- Squeezes a hollow gear shank onto a plain 6.35 mm motor shaft, so that the joint holds 8.2 N·m by friction alone.
- Shank: 9.98 mm outside, 1.8 mm wall, split on both sides in a plane square to the notch. Across it runs a round notch, 5.3 mm in diameter, whose axis is 6.8 mm from the shaft's axis. An M5 screw fits in it.
- Datum: the notch's axis, which fixes this part's place along the shank. From it there is 5.8 mm free toward the gears and 5.7 mm toward the motor.
- It turns at 3,000 rpm in a 36 mm bore.
- Tightened and released from outside, through an 8.5 mm hole in line with the notch.
- Indoors, up to 80 °C. 2,000 a year.

Friction on a 6.35 mm shaft needs a large squeeze, so the collar works as a lever. It is slit from one side, through the bore and on to 4 mm from the far edge, which leaves a hinge. The M5 screw, of class 12.9, crosses the slit 19.8 mm from the hinge's middle, and the shaft sits 13 mm from it. At 8.3 N·m the screw pulls about 8.3 kN, so the shaft feels 12.6 kN. With a friction of 0.15 that holds 12 N·m, still to be tested.

Tempered 42CrMo4 suits the bending hinge and the short thread, where the screw engages about 6 mm. The collar is turned to 30 mm across and 9 mm wide, then cross-drilled, tapped, slit and blackened.

A flat pocket, 7 mm from the slit's middle, seats the screw head. Head included, the collar sweeps 32.6 mm, which leaves 1.7 mm a side in the bore.

The part in FreeCAD (millimetres):

```python
"""Clamp collar. Origin: its middle. The screw runs along x, across the slit."""

import FreeCAD as App
import Part
from FreeCAD import Vector

EDGE = 0.3
M5 = 5
M5_CLEAR = 5.3
ACCESS_OFFSET = 6.8
INPUT_ID = 10  # a ball bearing farther along the shank; the collar has the same 10 mm bore
SLIT_W = 1
COLLAR_D = 30
COLLAR_W = 9
COLLAR_HINGE = 4
CLAMP_SEAT = 7
CLAMP_POCKET = 8.8
CLAMP_THREAD = 3


def half_section(*corners):
    """A turned outline through (diameter, z) corners; a third size chamfers the corner."""
    points = []
    for i, (d, z, edge) in enumerate(corners):
        corner = Vector(d / 2, 0, z)
        for near_d, near_z, _ in (corners[i - 1], corners[(i + 1) % len(corners)]):
            along = Vector(near_d / 2, 0, near_z) - corner
            along.normalize()
            points.append(corner + along * edge)
    return Part.Face(Part.makePolygon(points + points[:1]))


collar = half_section((INPUT_ID, -COLLAR_W / 2, EDGE), (COLLAR_D, -COLLAR_W / 2, EDGE),
                      (COLLAR_D, COLLAR_W / 2, EDGE), (INPUT_ID, COLLAR_W / 2, EDGE)
                      ).revolve(Vector(0, 0, 0), Vector(0, 0, 1), 360)

slit = Part.makeBox(SLIT_W, COLLAR_D, COLLAR_W,
                    Vector(-SLIT_W / 2, -COLLAR_D / 2 - COLLAR_HINGE, -COLLAR_W / 2))
collar = collar.cut(slit)

for d, way in ((M5, 1), (M5_CLEAR, -1)):  # the thread begins beyond the bore
    hole = Part.makeCylinder(d / 2, COLLAR_D, Vector(CLAMP_THREAD, -ACCESS_OFFSET, 0), Vector(way, 0, 0))
    collar = collar.cut(hole)

seat = Part.makeBox(COLLAR_D, COLLAR_D, COLLAR_W,
                    Vector(-CLAMP_SEAT - COLLAR_D, CLAMP_POCKET / 2 - ACCESS_OFFSET - COLLAR_D,
                           -COLLAR_W / 2))  # seat of the head
collar = collar.cut(seat)

result = collar.removeSplitter()
Part.show(result)
```
